- Job: a fin block between two screws in a fanless server cooler, giving about 60 W to air that flows along x at 3 m/s. Pressure drop 80 Pa at most.
- Datum: x from the centreline, y up from the hot base plate that the block stands on, z back from its front face.
- Side screws at x = ±53.8, z = 10.3, with springs 10.4 across, fitted and driven from above. Leave 1 mm or more.
- Six 6 mm heat pipes pass along z and heat the block: x = ±27.4 at y = 39; x = ±16 and ±38.8 at y = 52. Under each, a flat leg 7.4 x 3.5 lies at y = 0.2 to 3.7.
- A seventh pipe, x = 0, slides in from the front. Upright at z = 3.3, bends R12, legs at y = 1.95 (flat) and 45.5.
- Blocks in front and behind meet it at z = 0 and 18, and hook on at the top in 6 wide rows at x = ±27.4; the one behind also at x = 0.
- Duct roof at y = 60.9.
- Joints under 170 °C. Yearly need: 30,000.

The side screws set the length. Their springs reach in to x = 48.6, so the fins stop at ±47, leaving 1.6. They stay 59 high, as the roof allows.

Twelve fins at 1.5 pitch make up the 18 of depth, which also takes the seventh pipe's bend: 3.3 + 12 = 15.3. That bend sits in an open slot, 7.6 wide and rounded off at y = 49.3. The slotted fins get no heat from this pipe's upper leg, but the six others still reach them through collars.

The holes are 6.15, leaving 0.075 of solder round each pipe, fed from a paste notch above. Flat legs pass under arches 8 wide and 3.9 high.

With 0.3 sheet the gaps are 1.2, and friction over 94 of length takes about 56 Pa. Aluminium 1050 is stamped in a progressive die that also folds the foot flanges and three top rows, then hooks the fins together. Nickel plating follows, because bare aluminium doesn't take the solder.

CAD program (CadQuery, mm):

```python
"""Front waist fins."""

import cadquery as cq

HEIGHT = 64
RIM_T, FRAME_T = 1.5, 2.5
PAD_PROUD = 1
GREASE = (64.5, 63, 0.1)  # printed on the pad, the raised face under the base plate
PROCESSOR = (75, 72, 8)  # the server's own chip, as high as it stands in its socket
PAD_Z = PROCESSOR[2] + GREASE[2]
FRAME_Z = PAD_Z + PAD_PROUD
DECK_Z = FRAME_Z + FRAME_T + RIM_T
FIN_T, FIN_PITCH, FIN_R = 0.3, 1.5, 3
FIN_H = PAD_Z + HEIGHT - DECK_Z
WAIST_FINS = 12
WAIST_X = 47
STRIP_W, SLIT_W, SLIT_H = 6, 0.6, 1.5  # locking flanges on top, and their relief slits
ARCH_W, ARCH_H, ARCH_R = 8, 3.9, 1.8  # over the flat pipe legs
SLOT_W, FLARE_W, FLARE_H = 7.6, 8.6, 8  # bend slots, wider at the foot
PASTE_W, PASTE_TOP = 1.3, 5.3  # notch in the top of each pipe hole; filled with paste, it holds the solder for the gap round the pipe
PIPE_D = 6
COLLAR_D = PIPE_D + 0.15  # room for solder
LOW_X, PIPE_STEP = 27.4, 11.4
LOW_H, CENTRE_H, TALL_H = 39, 45.5, 52  # upper legs over the base plate
LOW_XS = [-LOW_X, LOW_X]
TALL_XS = [x + side * PIPE_STEP for x in LOW_XS for side in (-1, 1)]
PIPES = {0: CENTRE_H, **{x: LOW_H for x in LOW_XS}, **{x: TALL_H for x in TALL_XS}}


def fin_layout(x0, x1, slots):
    """The pipes that pass a fin in collars, and its flanges (from, to, height) on top and at the foot."""
    pipes = sorted(x for x in PIPES if x0 < x < x1)
    collars = [(x, PIPES[x]) for x in pipes if x not in slots]
    strips = [(x - STRIP_W / 2, x + STRIP_W / 2, FIN_H) for x in pipes if x not in TALL_XS]
    ends = [x0, *(x + side * (FLARE_W if x in slots else ARCH_W) / 2 for x in pipes for side in (-1, 1)), x1]
    feet = [(a, b, 0) for a, b in zip(ends[::2], ends[1::2])]
    return collars, strips, feet


def fin_blank(x0, x1, slots):
    """One fin from x0 to x1: an arch over each lower pipe leg, and a tall slot for each bend."""
    collars, strips, _ = fin_layout(x0, x1, slots)
    fin = (
        cq.Workplane("XY")
        .box(x1 - x0, FIN_H, FIN_T, centered=False)
        .translate((x0, 0, 0))
        .edges("|Z and >Y")
        .fillet(FIN_R)
    )
    arches = (
        cq.Workplane("XY")
        .pushPoints([(x, 0) for x, _ in collars])
        .rect(ARCH_W, 2 * ARCH_H)
        .extrude(FIN_T)
        .edges("|Z")
        .fillet(ARCH_R)
    )
    fin = fin.cut(arches)
    for x in slots:
        slot = cq.Workplane("XY").center(x, 0).slot2D(2 * PIPES[x] + SLOT_W, SLOT_W, 90).extrude(FIN_T)
        flare = (
            cq.Workplane("XY")
            .center(x, 0)
            .polyline([(-FLARE_W / 2, 0), (FLARE_W / 2, 0), (SLOT_W / 2, FLARE_H), (-SLOT_W / 2, FLARE_H)])
            .close()
            .extrude(FIN_T)
        )
        fin = fin.cut(slot).cut(flare)
    slits = (
        cq.Workplane("XY")
        .pushPoints([(x, FIN_H) for a, b, _ in strips for x in (a - SLIT_W / 2, b + SLIT_W / 2)])
        .rect(SLIT_W, 2 * SLIT_H)
        .extrude(FIN_T)
    )
    return fin.cut(slits)


def keyholes(points, depth, grow=0):
    """Pipe holes about their axes, each with the paste notch open to it."""
    holes = cq.Workplane("XY").pushPoints(points).circle(COLLAR_D / 2 + grow).extrude(depth)
    notches = (
        cq.Workplane("XY")
        .pushPoints([(x, y + PASTE_TOP / 2) for x, y in points])
        .slot2D(PASTE_TOP + 2 * grow, PASTE_W + 2 * grow, 90)
        .extrude(depth)
    )
    return holes.union(notches)


def fin_pack(x0, x1, slots, count):
    """Like fins stacked along z; flanges and collars reach from each to the next."""
    collars, strips, feet = fin_layout(x0, x1, slots)
    depth = count * FIN_PITCH
    # the die draws a collar only all round its hole, so it does not run out at the notch
    pack = keyholes(collars, depth, FIN_T)
    for a, b, high in strips + feet:
        flange = cq.Workplane("XY").box(b - a, FIN_T, depth, centered=False)
        pack = pack.union(flange.translate((a, max(high - FIN_T, 0), 0)))
    fin = fin_blank(x0, x1, slots)
    for k in range(count):
        pack = pack.union(fin.translate((0, 0, k * FIN_PITCH)))
    return pack.cut(keyholes(collars, depth))


FRONT_WAIST = (-WAIST_X, WAIST_X, [0], WAIST_FINS)

result = fin_pack(*FRONT_WAIST)
```
